Two moulded connector blocks hang side by side in front of an upright steel plate in a breaker's cradle. Design the piece that holds them there.

Datum: centre plane, front face of the plate, top face of the blocks. Positions are (across, down) in mm, seen from the rear.

- Plate: M4 screws at (-144, 8) and (17, 35).
- Blocks: M5 threads in their top faces, 24 mm in front of the plate, at -129.5, -74.5, -57.5 and -2.5 mm across. The blocks start 4 mm in front of the plate.
- A cover lies on the blocks from 39.5 mm forward.
- An 8 mm guide pin slides through at (15, 10).
- Keep clear: another such pin at (-140, 36), and 9.5 mm screw heads at (-151, 23) and (-151, 37).
- A switch bracket begins at 25.3 mm across.
- Load: wires pushed on and pulled off by hand.
- 1,500 a year.

The blocks are fixed from above and the plate from the front, so the holder needs two faces at a right angle. One fold in 2 mm DC01 sheet gives them; the blank is laser cut.

- **Top leg.** It reaches 39 mm forward, which carries the four block screws at 24 mm and stops 0.5 mm before the cover.
- **Upright leg.** It is 2 mm thick in the 4 mm behind the blocks, so it does not touch them. It comes down far enough to take the lower M4 screw, which lies 161 mm across from the upper one; the wide spacing steadies the holder when a wire is pulled.
- **Cut-out at the lower left.** It clears the second guide pin and the two screw heads of the plate.
- **Guide pin hole, 10 mm.** It leaves 1 mm round the 8 mm pin, so the holder never guides the pin itself.
- **Length, 181 mm.** The right end stops 0.3 mm before the switch bracket.

Two windows open the upright leg behind the blocks. The sheet is zinc plated.

The model, in OpenSCAD:

```openscad
// Block holder. x runs across from the centre plane, y forward and z up;
// the plate's front face is at y = 38 and the blocks' top face at z = 372.

$fn = 96;
eps = 0.01;

SHEET = 3;
THIN = 2;
CROSS_PLATE_Y = 35;
CROSS_PLATE_FRONT = CROSS_PLATE_Y + SHEET;
BLOCKS_X = [-102, -30];
BLOCK_Z = [344, 372];
BLOCK_SCREWS = [[-27.5, 62], [27.5, 62]];
HOLDER_SCREWS = [[-144, 364], [17, 337]];
GUIDE_PINS = [[-140, 336], [15, 362]];

rear = CROSS_PLATE_FRONT;
top = BLOCK_Z[1];

function row(count, pitch, middle = 0) =
    [for (k = [0 : count - 1]) middle + (k - (count - 1) / 2) * pitch];

function arc(centre, radius, from, to, steps = 24) =
    [for (k = [0 : steps])
        let (a = from + (to - from) * k / steps)
        centre + radius * [cos(a), sin(a)]];

module rect(us, vs, radius) {
    offset(r = radius) offset(delta = -radius)
        translate([us[0], vs[0]])
            square([us[1] - us[0], vs[1] - vs[0]]);
}

module windows(points, width, height, radius) {
    for (p = points)
        translate(p)
            rect([-width / 2, width / 2], [-height / 2, height / 2], radius);
}

module discs(points, d) {
    for (p = points)
        translate(p) circle(d = d);
}

// The section of the bent sheet, in y and z; the inside radius is one thickness.
module section() {
    bend = [rear + 2 * THIN, top - THIN];
    polygon(concat(
        [[rear, 330]],
        arc(bend, 2 * THIN, 180, 90),
        [[77, top + THIN], [77, top]],
        arc(bend, THIN, 90, 180),
        [[rear + THIN, 330]]
    ));
}

// Cuts an x-z sketch through the upright wall.
module through_wall() {
    translate([0, rear + THIN + eps, 0])
        rotate([90, 0, 0])
            linear_extrude(THIN + 2 * eps) children();
}

// Cuts an x-y sketch through the top flange.
module through_top() {
    translate([0, 0, top - eps])
        linear_extrude(THIN + 2 * eps) children();
}

difference() {
    translate([-156, 0, 0])
        rotate([90, 0, 90])
            linear_extrude(25 + 156) section();

    through_wall() {
        rect([-160, -133], [325, 357], 2);
        windows([[-95, 350], [-34, 350]], 36, 14, 2);
        discs(HOLDER_SCREWS, 4.5);
        discs([GUIDE_PINS[1]], 10);
    }

    through_top() {
        discs([for (x = BLOCKS_X, s = BLOCK_SCREWS) [x + s[0], s[1]]], 5.5);
        discs([for (x = row(3, 81, (BLOCKS_X[0] + BLOCKS_X[1]) / 2)) [x, 61]], 3);
    }
}
```
